We need a fixed point that lets a padlock hold a switch handle in its off position. Measure from the handle's pivot, seen from the front.

With the switch off, an arm of 4 mm steel hangs down. It has a slot 14 mm wide and 24 tall, centred 19 left of the pivot and 86 below it. The arm's rear face sweeps 34 mm in front of a flat cover of 1.5 mm steel, and your part fixes to that cover. The flat reaches from 275 left to 20 right of the pivot and begins 66 below it.

The shackle is 9.5 mm thick. Somebody may still pull the handle with 300 N at 272 mm from the pivot, trying to swing the arm to the right. Indoors; 1,500 a year.

A pull of 300 N at 272 mm is 82 N m. At the arm's slot, 88 mm from the pivot, it becomes about 930 N sideways.

An angle of 3 mm sheet suits this. Its foot, 50 × 34 mm, is spot-welded to the cover and spreads the load over thin sheet. Its tongue stands 30 mm forward, 4 mm short of the sweeping arm. The tongue's slot is 10 mm wide for the 9.5 mm shackle and 22 mm tall, so the padlock can be threaded through both slots at an angle.

The shackle leans on the strip in front of the slot, so the root carries 930 N × 24 mm, or 22 N m. Mild steel would fold at 18 N m; S355 holds to 27, with perhaps a slight set. The metal above and below the slot is loaded about as hard.

The part is laser-cut and bent once, with a 3 mm inside radius. The front corners are rounded to 4 mm, since hands come near them.

The model, in build123d:

```python
"""Padlock bracket.

The origin lies on the cover's front face, 32 left of the handle's pivot and 91 below it, at the tongue's left side and half its height.
x runs to the right, y backward and z up."""

from build123d import *

PLATE = 3


def level(plane, value):
    """One of the three main planes, moved to that x, y or z."""
    return plane.offset(value * sum(plane.z_dir))


def bent(plane, points, t, start, end, radius=None):
    """Sheet, t thick, on the left of a line through the points, from start to end across the plane."""
    radius = radius or t
    line = [Vector(p) for p in points]
    left = [(b - a).normalized().rotate(Axis.Z, 90) for a, b in zip(line, line[1:])]
    corners = list(zip(left[:1] + left, left + left[-1:]))
    other = [p + (m + n) * t / (1 + m.dot(n)) for p, (m, n) in zip(line, corners)]
    turns_left = [m.cross(n).Z > 0 for m, n in corners[1:-1]]
    with BuildPart() as sheet:
        with BuildSketch(level(plane, start)) as section:
            outline(*line, *other[::-1])
            for p, q, turn in zip(line[1:], other[1:], turns_left):
                for corner, outer in ((p, turn), (q, not turn)):
                    fillet(section.vertices().sort_by_distance(corner)[0], radius + t * outer)
        extrude(amount=end - start, dir=[abs(c) for c in plane.z_dir])
    return sheet.part


def outline(*points, radius=0, mode=Mode.ADD):
    with BuildSketch() as shape:
        with BuildLine():
            Polyline(*points, close=True)
        make_face()
        if radius:
            fillet(shape.vertices(), radius)
    return add(shape.face() if shape.face().normal_at().Z > 0 else -shape.face(), mode=mode)


with BuildPart() as hasp:
    add(bent(Plane.XY, [(50, 0), (0, 0), (0, -30)], PLATE, -17, 17))
    fillet(hasp.edges().filter_by(Axis.X).group_by(Axis.Y)[0], 4)
    with BuildSketch(Plane.YZ):
        with Locations((-20, 0)):
            SlotOverall(22, 10, rotation=90)
    extrude(amount=PLATE, mode=Mode.SUBTRACT)

result = hasp.part
```
